The middle board of a fanned chair back leans 25 degrees and takes the sitter's spine: 560 N square to its face, 450 mm up from the datum, which is the foot rail's bolt axis. Its foot stands in a groove 19.2 mm wide between 12 and 27 mm up; rails 28 mm high lie flat behind it, centred 326 and 537 mm up, each sending one 4 mm screw 15 mm into it; the boards on either side have their near edges 40 mm from its centreline at the datum, spreading 1 degree outward, and end 796 mm up. It stays outdoors, needs gaps of 4 to 8 mm at its sides, may rise to 900 mm, and is made 400 times a year.

The neighbours spread apart upward, so a parallel board would leave a widening gap. Each edge tapers by 0.9 degrees. The board is 70 wide at the foot and 95 near the top, and the gaps at the front faces stay between 5 and 6.5 mm.

Thickness follows from the push above the middle rail: 560 × 0.124 = 69 N m if the upper rail gives no help. Teak 19 thick and 80 wide there, less the pilot hole, sees 15 MPa. It also fits the groove with 0.2 mm of play.

The top rises to 806 in a shallow crown of 9 mm, just above its neighbours, with 8 mm corners. The outline is routed, and the edges of both faces, except at the foot's end, are rounded to 3 mm for the sitter's back. Pilot holes go 15.5 deep from behind and stop 3.5 mm short of the front.

The part in FreeCAD (millimetres):

```python
"""Centre back slat."""

from math import radians, tan

import FreeCAD as App
import Part
from FreeCAD import Vector

ROUND = 3
BLEND_R = 8  # of an outline's blunt corners
BACK_T, BACK_SLAT_W, BACK_TAPER = 19, 70, 0.9  # the taper of each edge, in degrees
BACK_TOP, BACK_CROWN = 806, 9
UPPER_RAIL = 537  # height up the back
MIDDLE_RAIL = 326
LOWER_RAIL_TOP = 27
GROOVE_DEPTH = 15
PILOT = 2.8
TIP_ROOM = 0.5  # of a pilot hole beyond its screw
BACK_BITE = 15


def back_slat_half(height):
    return BACK_SLAT_W / 2 + height * tan(radians(BACK_TAPER))


# A tapered slat, its foot cut to stand in the groove; the centre one is crowned
floor = LOWER_RAIL_TOP - GROOVE_DEPTH
shoulder = BACK_TOP - BACK_CROWN

foot_right = Vector(floor, -back_slat_half(floor), 0)
shoulder_right = Vector(shoulder, -back_slat_half(shoulder), 0)
shoulder_left = Vector(shoulder, back_slat_half(shoulder), 0)
foot_left = Vector(floor, back_slat_half(floor), 0)

outline = Part.Wire([
    Part.LineSegment(foot_right, shoulder_right).toShape(),
    Part.Arc(shoulder_right, Vector(BACK_TOP, 0, 0), shoulder_left).toShape(),
    Part.LineSegment(shoulder_left, foot_left).toShape(),
    Part.LineSegment(foot_left, foot_right).toShape(),
])
slat = Part.Face(outline).extrude(Vector(0, 0, BACK_T))

corners = [
    e for e in slat.Edges
    if abs(e.CenterOfMass.z - BACK_T / 2) < 0.01 and e.CenterOfMass.x > floor + 1
]
slat = slat.makeFillet(BLEND_R, corners)

# The edges round both faces, except at the foot
rims = [
    e for e in slat.Edges
    if abs(e.CenterOfMass.z - BACK_T / 2) > 1 and e.CenterOfMass.x > floor + 1
]
slat = slat.makeFillet(ROUND, rims)

# Pilot holes for the rails' screws, from the rear face
pilots = [
    Part.makeCylinder(PILOT / 2, BACK_BITE + TIP_ROOM, Vector(x, 0, 0))
    for x in (MIDDLE_RAIL, UPPER_RAIL)
]

result = slat.cut(pilots)
Part.show(result)
```
